In the front of a mobile robot, one removable panel has to hold the power electronics, about 1.6 kg of them, 10 mm above the chassis floor. All positions are from the robot's centre line and ahead of its axle. The floor has M4 screw holes 76 mm either side, at 88 and 213 mm. Every unit takes M4 screws: two drives at 8 and 106 mm either side, 103 mm ahead; two contactors 52 and 104 mm to the right, at 147 and 199 mm; a converter 110 mm to the left, at 138 and 208 mm; and a rail 23 mm to the right and 57 mm to the left, at 173 mm. The converter's case reaches 134 mm from the centre line. Frame posts stand from 120 mm outward, between 90 and 120 mm ahead, and a sensor stand begins at 229 mm. It is dry inside, and 200 are needed a year.

Twelve screw points and four legs on one level call for a flat plate, laser-cut from 2 mm galvanised steel. It needs no bend and no paint.

The outline follows the neighbours. In front it is 276 mm wide, which takes in the converter. At 128 mm ahead of the axle it steps in to 228 mm, so it passes between the posts with 6 mm on each side. The front edge, at 222 mm, stays 7 mm behind the sensor stand.

The unit holes are 5.4 mm for M4 clinch nuts, so each unit is screwed down from above with nobody reaching beneath. Four 7.1 mm holes take pressed-in standoffs that form the legs, and these are screwed from under the floor. Corners have a 4 mm radius, so they don't catch cables as the plate slides in.

The part in CadQuery (millimetres):

```python
"""Electrical plate. Stands on four legs, and is wired from above before the robot's front covers go on. Unwired, and with those covers and the sensor stand off, it lifts over the upturned front edge of the chassis floor and draws out forward.

The origin lies on the robot's centre line at the axle, level with the plate's underside; ahead is -y, left is +x, up is +z."""

import cadquery as cq

SIDES = (-1, 1)
CLINCH_HOLE, STANDOFF_HOLE = {3: 4.2, 4: 5.4, 5: 6.4, 6: 8.7}, {3: 4.2, 4: 7.1}
PANEL_T = 2
PANEL_Y = (-222, -128, -72)
PANEL_HALF = (138, 114)
PANEL_POSTS = [(sx * 76, y) for y in (-213, -88) for sx in SIDES]
ROW_Y = -173
DRIVE = (88, 56, 32, 49)
CONTACTOR = (40, 40, 52, 26)
CONVERTER = (60, 48, 30, 35)
DRIVE_SPOTS, CONTACTOR_SPOTS, CONVERTER_SPOT = [(-57, -103), (57, -103)], [(-104, ROW_Y), (-52, ROW_Y)], (110, ROW_Y)
DIN_X = 17
DIN_SCREW = 40


def feet(unit, spots, across=False):
    """Where the two screws of each such unit stand; across: its length lies along y."""
    return [(x, y + s * unit[3]) if across else (x + s * unit[3], y) for x, y in spots for s in SIDES]


PANEL_UNIT_SPOTS = feet(DRIVE, DRIVE_SPOTS) + feet(CONTACTOR, CONTACTOR_SPOTS, True) + feet(CONVERTER, [CONVERTER_SPOT], True)
DIN_SPOTS = [(DIN_X + side * DIN_SCREW, ROW_Y) for side in SIDES]

(front, step, back), (wide, narrow) = PANEL_Y, PANEL_HALF
result = (
    cq.Workplane("XY")
    .polyline([(-wide, front), (wide, front), (wide, step), (narrow, step), (narrow, back), (-narrow, back), (-narrow, step), (-wide, step)])
    .close()
    .extrude(PANEL_T)
    .edges("|Z")
    .fillet(4)
    .faces(">Z")
    .workplane(origin=(0, 0, PANEL_T))
    .pushPoints(PANEL_POSTS)
    .hole(STANDOFF_HOLE[4])
    .pushPoints(PANEL_UNIT_SPOTS + DIN_SPOTS)
    .hole(CLINCH_HOLE[4])
)
```
